Left wall of the camera cage on a small drone. It holds one side of the flight camera and of a hood that carries an action camera.

Origin: middle of the craft, on the floor; +x left, nose toward -y, z up, mm.

- Main plate, top at z = 36.5: M2.5 screws from above at (19.4, -100) and (14.5, -32.6). Ahead of y = -65 the plate is open from the middle out to x = 15.3, and the wall may reach below its top there.
- Hood flank at x = 12.5: M2 screws at (y, z) = (-83.5, 52.3) and (-55.5, 43.6).
- Camera flank at x = 10. It tilts about (-90.5, 37.5), from level to 35° nose-up. A second screw sits 8.5 from that pivot, 67° above the tailward horizontal when level.
- Both camera screws ride in silicone grommets: neck 4.2 across and 1.2 long, flanges 6 across. The outer flange ends near x = 15.

The hood brings 6 N at (-51, 54), shared with the opposite wall. Crashes happen. 2,000 a year.

A thin wall with feet at right angles could be bent sheet, but the grommets need recesses of exact depth. I mill it from 7075-T6, feet and all, in three set-ups.

The wall is 2.5 mm thick. Recesses 6.4 mm across and 1.3 mm deep sink the outer flanges and leave the 1.2 mm web that the grommet's neck spans. The pivot gets a round hole. The second screw gets an arc slot of 8.5 mm radius over 35°, and its ends are the tilt stops.

The feet are 2.7 mm thick, so a 5.6 mm countersunk head leaves 1.25 mm below it. The front foot reaches out sideways to its screw at x = 19.4. Two slots 2.6 mm wide save weight. The outer rim has a 0.4 mm chamfer that stops 4 mm short of the feet. There is one spare 2.2 mm hole.

The model, in CadQuery:

```python
"""Cage plate left."""

import math
import cadquery as cq

CLEAR = {2: 2.2, 2.5: 2.7, 3: 3.2}
SUNK_HEAD = {2: 3.8, 2.5: 5.6}
PLATE_Z = 33
PLATE_T = 3.5
PLATE_TOP = PLATE_Z + PLATE_T
NOSE_POST = (19.4, -100)
CAGE_FOOT = (14.5, -32.6)
CAGE_IN, CAGE_T, CAGE_EDGE, FOOT_R, FOOT_T = 12.5, 2.5, 0.4, 4, 2.7
CAGE_OUT = CAGE_IN + CAGE_T
CAGE = [(-104.5, 40.5, 2), (-92, 54.7, 3), (-79, 56.2, 4), (-36.5, PLATE_TOP + FOOT_T, 0), (CAGE_FOOT[1], PLATE_TOP + FOOT_T, 0), (CAGE_FOOT[1], PLATE_TOP, 0),
        (-68, PLATE_TOP, 4), (-78, 39.5, 4), (-87, 30.5, 6), (-103.5, 23.5, 2.5), (-105.5, 32, 6)]
CAGE_SLOTS, CAGE_SLOT_W = [((-77, 50.8), (-64, 45.8)), ((-101.8, 32.5), (-100.8, 28.5))], 2.6
HOOD_SCREWS, SPARE_HOLE = [(-83.5, 52.3), (-55.5, 43.6)], (-50.3, 40.5)
FOOT_ROOM = 4  # the chamfer ends this far from each foot
PIVOT = (-90.5, 37.5)
TILT_RANGE = (0, 35)
LOCK_R, LOCK_ANGLE = 8.5, 67  # the lock screw from the pivot, with the camera level
DAMPER_NECK = 4.2
RECESS_D, RECESS_DEPTH = 6.4, 1.3  # the dampers' outer flanges lie flush in the side plates

INSIDE = cq.Workplane("YZ", origin=(CAGE_IN, 0, 0))
OUTSIDE = cq.Workplane("YZ", origin=(CAGE_OUT, 0, 0))


def slot(a, b, width):
    """A slot through the side plate, between end centres a and b in (y, z)."""
    dy, dz = b[0] - a[0], b[1] - a[1]
    return (
        INSIDE.center((a[0] + b[0]) / 2, (a[1] + b[1]) / 2)
        .slot2D(math.hypot(dy, dz) + width, width, math.degrees(math.atan2(dz, dy)))
        .extrude(CAGE_T)
    )


def lock_slot(width, depth):
    """Along the way of the lock screw, sunk from the outer face."""
    start, end = math.radians(LOCK_ANGLE - TILT_RANGE[1]), math.radians(LOCK_ANGLE - TILT_RANGE[0])
    middle, half = (start + end) / 2, width / 2

    def at(radius, angle, along=0):
        return (PIVOT[0] + radius * math.cos(angle) - along * math.sin(angle),
                PIVOT[1] + radius * math.sin(angle) + along * math.cos(angle))

    return (
        OUTSIDE.moveTo(*at(LOCK_R + half, start))
        .threePointArc(at(LOCK_R + half, middle), at(LOCK_R + half, end))
        .threePointArc(at(LOCK_R, end, half), at(LOCK_R - half, end))
        .threePointArc(at(LOCK_R - half, middle), at(LOCK_R - half, start))
        .threePointArc(at(LOCK_R, start, -half), at(LOCK_R + half, start))
        .close()
        .extrude(-depth)
    )


def cage_feet():
    """Both feet, on top of the base plate."""
    x, y = NOSE_POST
    feet = cq.Workplane("XY", origin=(0, 0, PLATE_TOP)).pushPoints([NOSE_POST, CAGE_FOOT]).circle(FOOT_R).extrude(FOOT_T)
    bridge = (
        cq.Workplane("XY")
        .box(x - CAGE_IN - 1, 2 * FOOT_R, FOOT_T, centered=False)
        .translate((CAGE_IN + 1, y - FOOT_R, PLATE_TOP))
    )
    return feet.union(bridge)


def beside_feet():
    """Where the side plate's rim keeps its square edge."""
    return (
        INSIDE.pushPoints([(y, PLATE_TOP + FOOT_T / 2) for _, y in (NOSE_POST, CAGE_FOOT)])
        .rect(2 * (FOOT_R + FOOT_ROOM), FOOT_T + 2 * FOOT_ROOM)
        .extrude(CAGE_T)
    )


# the side plate with its rounded corners
side = INSIDE.polyline([(y, z) for y, z, _ in CAGE]).close().extrude(CAGE_T)
for y, z, radius in CAGE:
    if radius:
        corner = cq.selectors.NearestToPointSelector((CAGE_IN + CAGE_T / 2, y, z))
        side = side.edges("|X").edges(corner).fillet(radius)
side = side.cut(slot(*CAGE_SLOTS[0], CAGE_SLOT_W))

# the rim and the upper slot are chamfered outside, except beside the feet
plate = side.faces(">X").edges().chamfer(CAGE_EDGE)
plate = plate.union(side.intersect(beside_feet())).union(cage_feet())

plate = (
    plate.cut(slot(*CAGE_SLOTS[1], CAGE_SLOT_W))
    .cut(lock_slot(DAMPER_NECK, CAGE_T))
    .cut(lock_slot(RECESS_D, RECESS_DEPTH))
)
plate = plate.copyWorkplane(OUTSIDE).pushPoints([*HOOD_SCREWS, SPARE_HOLE]).hole(CLEAR[2], CAGE_T)
plate = plate.copyWorkplane(OUTSIDE).pushPoints([PIVOT]).cboreHole(DAMPER_NECK, RECESS_D, RECESS_DEPTH, CAGE_T)
plate = (
    plate.copyWorkplane(cq.Workplane("XY", origin=(0, 0, PLATE_TOP + FOOT_T)))
    .pushPoints([NOSE_POST, CAGE_FOOT])
    .cskHole(CLEAR[2.5], SUNK_HEAD[2.5], 90, PLATE_T)
)

result = plate
```
